This panel closes the top of a sealed guitar speaker box; the same part, turned over, closes the bottom. Sizes in mm from the panel's centre, x to the right, y to the rear.

- Covers an upright ring 520 x 285 outside, whose four vertical edges are rounded to 10.
- Left and right walls: inner faces at x = ±245. Each has an end tongue 6 long and 6.8 thick, flush with the inner face, from y = -108.5 to 123.5.
- Front and rear walls: inner faces at y = -112.5 and 127.5. Each has a tongue 6 long and 6.8 thick, flush with the inner face, 502 wide.
- A seated player, 1,000 N; sag under 1.
- Airtight seams; no fixings visible outside; outer edges rounded to 8 or more.
- Indoor use and van transport.
- 1,000 a year.

The first check is the seat load. A strip 300 wide spanning the 240 between front and rear walls sees 60,000 Nmm. In 15 mm birch plywood that is 5.3 MPa, with about 0.5 mm of sag.

The walls arrive with tongues, so the inner face gets four grooves, 7 wide and 7 deep: 0.1 of play a side and 1 of room for glue. The two long ones run 509, so their round ends lie beyond the square 502 tongues and need no chiselling. The side grooves simply join them. All stay blind, with at least 5 mm of wood to the outside.

A CNC router cuts grooves and outline from the inner face, then the panel is turned over and its outer edges are rounded. Edges and plan corners share a radius of 10, which matches the uprights and leaves ball-shaped corners. The grooves are symmetric left to right, so one part serves as top and bottom.

The model, in CadQuery:

```python
"""Cap panel. Top or bottom, inner face up."""

import cadquery as cq

WIDTH = 520
DEPTH = 285
PLY = 15
EDGE_R = 10
SETBACK = 15  # baffle behind the front rim
INNER_W = WIDTH - 2 * PLY
BAFFLE_Y, BACK_Y = -DEPTH / 2 + SETBACK + PLY, DEPTH / 2 - PLY  # their inner faces
GROOVE_W, GROOVE_DEPTH = 7, 7
TONGUE_PLAY, GLUE_ROOM = 0.2, 1
TONGUE_T, TONGUE_L = GROOVE_W - TONGUE_PLAY, GROOVE_DEPTH - GLUE_ROOM
SIDE_TONGUE_Y = (BAFFLE_Y + BACK_Y) / 2
SIDE_GROOVES_X = [s * (INNER_W + TONGUE_T) / 2 for s in (-1, 1)]
WALL_GROOVES_Y = [BAFFLE_Y - TONGUE_T / 2, BACK_Y + TONGUE_T / 2]

cap = (
    cq.Workplane("XY")
    .rect(WIDTH, DEPTH)
    .extrude(PLY)
    .edges("<Z or |Z")
    .fillet(EDGE_R)
    .faces(">Z")
    .workplane(origin=(0, 0, PLY))
    .pushPoints([(0, y) for y in WALL_GROOVES_Y])
    .slot2D(INNER_W + 2 * TONGUE_L + GROOVE_W, GROOVE_W)
    .cutBlind(-GROOVE_DEPTH)
    .faces(">Z")
    .workplane(origin=(0, 0, PLY))
    .pushPoints([(x, SIDE_TONGUE_Y) for x in SIDE_GROOVES_X])
    .rect(GROOVE_W, WALL_GROOVES_Y[1] - WALL_GROOVES_Y[0])
    .cutBlind(-GROOVE_DEPTH)
)

result = cap
```
